Datum: middle of the cabinet's underside; heights upward.

- Job: close the front of a three-drawer cabinet, tie its two side frames together and stop a drawer that is shoved in too far.
- It sits inside a sheet sleeve, 257.6 × 299.6 mm inside with R22.8 corners, starting 1.2 mm up.
- Through it pass three drawer trays, 218 × 70 mm, centred at heights 43, 134 and 225, with their slides beside them: 27 mm high, 239 mm over both.
- Sensors look out through a round-ended slot, 248 × 27 mm, centred at 282.
- The side frames meet its back with M3 joints at x = ±109, heights 88.5 and 179.5; their nuts go on from behind.
- Closed drawer fronts stand only 1.5 mm ahead of it.
- The part around the slot stays in view.
- 20 a year.

This is a flat plate with large holes, so I laser-cut it from 2 mm aluminium and powder-coat it. The outline leaves 0.5 mm to the sleeve on every side.

Each drawer gets a cross-shaped opening: 222 × 75 mm for the tray and 240 × 30 mm for the slides. One plain rectangle for both would leave only 8.3 mm of plate beside the whole drawer; this way that narrow part is 30 mm high and the corners stay full.

Between drawers 16 mm bridges remain. The joints to the side frames lie in the middle of them, where there is most metal.

With 1.5 mm in front there is no room for a screw head, so the plate carries clinched M3 studs that end flush with its face and point backward.

The thinnest strips are 2.8 mm round the upper ends of the slot and 3.8 mm under the lowest drawer, narrowing to 3.5 mm at the plate's lower corners. They bend easily until the sleeve surrounds them, so the plate needs care in handling.

The part in build123d (millimetres):

```python
"""Front frame, drawn flat: y is the height above the cabinet's underside, and z = 0 is the plate's back."""

from build123d import *

CAB_W = 260
CAB_H = 302
CAB_R = 24
PLATE_T = 2
SLEEVE_T = 1.2
SLOT, SLOT_Z = (248, 27), 282
DRAWERS = 3
DRAWER_PITCH = 91
TRAY_W = 218
TRAY_H = 70
TRAY_Z = 8
RAIL_Z = TRAY_Z + TRAY_H / 2
SLIDE_H = 27
SLIDE_T = 10 + 0.5  # a 10 slide in the middle of the 0.2 to 0.8 of side room that its maker asks for
FRAME_X = TRAY_W / 2 + SLIDE_T
FRAME_PLAY = 0.5
FRAME_STUDS = [(x, DRAWER_PITCH * k - 2.5) for x in (-109, 109) for k in (1, 2)]


def holes(plane, points, d, depth, mode=Mode.SUBTRACT):
    """Round holes (or bosses) from a plane along its normal, in the part being built."""
    with BuildSketch(plane) as rounds:
        with Locations(*points):
            Circle(d / 2)
    extrude(rounds.sketch, amount=depth, dir=plane.z_dir, mode=mode)


DRAWER_ZS = [DRAWER_PITCH * k for k in range(DRAWERS)]

inset = SLEEVE_T + FRAME_PLAY
with BuildPart() as frame:
    with BuildSketch():
        with Locations((0, CAB_H / 2)):
            RectangleRounded(CAB_W - 2 * inset, CAB_H - 2 * inset, CAB_R - inset)
        with Locations((0, SLOT_Z)):
            SlotOverall(*SLOT, mode=Mode.SUBTRACT)
        with Locations(*[(0, z + RAIL_Z) for z in DRAWER_ZS]):  # openings for trays and rails
            RectangleRounded(TRAY_W + 4, TRAY_H + 5, 2, mode=Mode.SUBTRACT)
            RectangleRounded(2 * FRAME_X + 1, SLIDE_H + 3, 2, mode=Mode.SUBTRACT)
    extrude(amount=PLATE_T)
    holes(Plane.XY, FRAME_STUDS, 3, PLATE_T)

result = frame.part
```
